A swinging frame holds two ball-throwing wheels, one above the other. This piece is its side wall. One pattern must serve both walls, the second turned over top to bottom. Positions are (forward, up) from the swing axis at ball height; the outer face lies 25 from the middle.

- Floor and roof: inner faces at ±64.3, slots 7.2 long at ±15 forward, M3 x 10 screws at 0.
- Motor, 27.9 diameter, at (-7.5, -40). It goes in from outside on its own plate, with M3 screws at ±13 square round it and one at (-16.5, -15). Its flat lead leaves the base downward.
- The other motor's M5 shaft nut, at (-7.5, 40), needs a socket spanner.
- A ball guide 10 thick (up to 10.5) enters from the rear at height 0, to -17.5.
- Magnet, 5 x 3, at (-19.5, -59.5).
- The machine's body ends 31.5 behind the axis; the frame swings 15 degrees each way.
- Each ball pushes the wheel with 15 N, in the frame's middle plane.
- 4,000 a year.

Turning one plate over to make both walls means a single profile with a motor bore below and a spanner window above. It is laser-cut from 3 mm acrylic.

The swing sets the length. With the rear edge 24.5 behind the axis, the outer corner reaches back 24.5 cos 15° + 25 sin 15° = 30.1 mm at full swing, 1.4 clear of the body.

The motor passes through a 28.4 mm bore. The wheel's 15 N bends the sheet around it, so that ring stays closed. It is 2.8 mm wide at the rear edge and 3.3 beside the nut slot. The lead gets a keyhole 4.4 wide below the bore, which stops 4.8 mm short of the lower edge.

The 18 mm window opposite admits a socket for the shaft nut. The guide's notch is 10.6 high, for sheet up to 10.5. At top and bottom, two 7 mm tabs locate the floor and roof, and a captive nut 3.5 mm in holds each.

The front edge is straight, and the rear edge is cut only for the guide. Nothing else sits in either, and the sharp inside corners of further notches could start cracks in the acrylic.

The model, in CadQuery:

```python
"""Head side."""

import cadquery as cq

SHEET = 3  # extruded acrylic to ISO 7823-2: 2.85 to 3.15
TAB = 2.9  # how far a tab stands out
LEAD_IN = 0.5
M3_HOLE = 3.2
NUT_SLOT_W, NUT_SLOT_H = 5.7, 2.6  # ISO 4032 M3
NUT_TO_TIP, NUT_SEAT = 4.5, 3.5  # from a captive nut's seat to its screw's tip, and the least from the plate's edge
HEAD_REACH = 7  # the head takes M3 x 10, whose slots leave a sound web round the motor
EDGE = 3  # from a side's edge to the middle of the plate along it
FLOOR_TOP = EDGE + SHEET / 2
NIP_Z = 79
THRUST_T = 1.2
SWING_HUB_H = 6
HEAD_HALF = NIP_Z - (FLOOR_TOP + THRUST_T + SWING_HUB_H + SHEET)
HEAD_REAR, HEAD_FRONT = -24.5, 25
HEAD_TABS, HEAD_TAB_W = (-15, 15), 7
KEYHOLE_X, KEYHOLE_W, KEYHOLE_L = -9.3, 4.4, 19.5  # a motor's lead leaves its base here
WHEEL_X = -7.5
WHEEL_D = 44
WHEEL_GAP = 36
WHEEL_Z = (WHEEL_D + WHEEL_GAP) / 2
NUT_WINDOW = 18
MOUNT_SQUARE = 13
MOUNT_SCREWS = [(x, z) for z in (-MOUNT_SQUARE, MOUNT_SQUARE) for x in (-MOUNT_SQUARE, MOUNT_SQUARE)]
STRAP_SCREW = (-9, 25)  # beside the ball's way: a short screw with a plain nut
GUIDE_H = 10
GUIDE_FRONT = -17.5
GUIDE_PLAY = 0.6  # its sheet runs from 9.5 to 10.5
MAGNET_AT, MAGNET_D = (-19.5, -59.5), 5
BELL_D = 27.9


def nut_seat(reach):
    return max(reach - NUT_TO_TIP, NUT_SEAT)


def t_slot(reach):
    """Way for an M3 screw and seat for its nut, from an edge at the origin toward -y. Its round end starts no crack."""
    way = cq.Workplane("XY").slot2D(2 * reach + 2.6, M3_HOLE, 90).extrude(SHEET)
    seat = (
        cq.Workplane("XY")
        .moveTo(0, -nut_seat(reach) - NUT_SLOT_H / 2)
        .rect(NUT_SLOT_W, NUT_SLOT_H)
        .extrude(SHEET)
    )
    return way.union(seat)


def tabbed(length, half, tabs, screws, reach):
    """A plate between two others: tabs with a lead-in on both edges, and slots for captive nuts."""
    body = cq.Workplane("XY").box(length, 2 * half, SHEET, centered=(False, True, False))
    for place, width in tabs:
        tab = (
            cq.Workplane("XY")
            .moveTo(place, 0)
            .rect(width, 2 * (half + TAB))
            .extrude(SHEET)
            .edges("|Z")
            .chamfer(LEAD_IN)
        )
        body = body.union(tab)
    slot = t_slot(reach)
    for place in screws:
        body = body.cut(slot.translate((place, half, 0)))
        body = body.cut(slot.rotate((0, 0, 0), (0, 0, 1), 180).translate((place, -half, 0)))
    return body


keyhole = (
    cq.Workplane("XY")
    .moveTo(KEYHOLE_X, -WHEEL_Z - KEYHOLE_L / 2)
    .rect(KEYHOLE_W, KEYHOLE_L)
    .extrude(SHEET)
    .edges("|Z")
    .fillet(1)
)

side = (
    tabbed(
        HEAD_FRONT - HEAD_REAR,
        HEAD_HALF,
        [(x - HEAD_REAR, HEAD_TAB_W) for x in HEAD_TABS],
        [-HEAD_REAR],
        HEAD_REACH,
    )
    .translate((HEAD_REAR, 0, 0))
    .moveTo(HEAD_REAR, 0)
    .rect(2 * (GUIDE_FRONT - HEAD_REAR + 0.05), GUIDE_H + GUIDE_PLAY)
    .cutBlind(SHEET)
    .moveTo(WHEEL_X, WHEEL_Z)
    .circle(NUT_WINDOW / 2)
    .cutBlind(SHEET)
    .moveTo(WHEEL_X, -WHEEL_Z)
    .circle(BELL_D / 2 + 0.25)  # the motor comes out this way, on its plate
    .cutBlind(SHEET)
    .pushPoints([(WHEEL_X + x, z - WHEEL_Z) for x, z in MOUNT_SCREWS + [STRAP_SCREW]])
    .circle(M3_HOLE / 2)
    .cutBlind(SHEET)
    .cut(keyhole)  # the motor's lead turns inward; the ring stays closed
    .moveTo(*MAGNET_AT)
    .circle(MAGNET_D / 2 + 0.05)
    .cutBlind(SHEET)
)

result = side
```
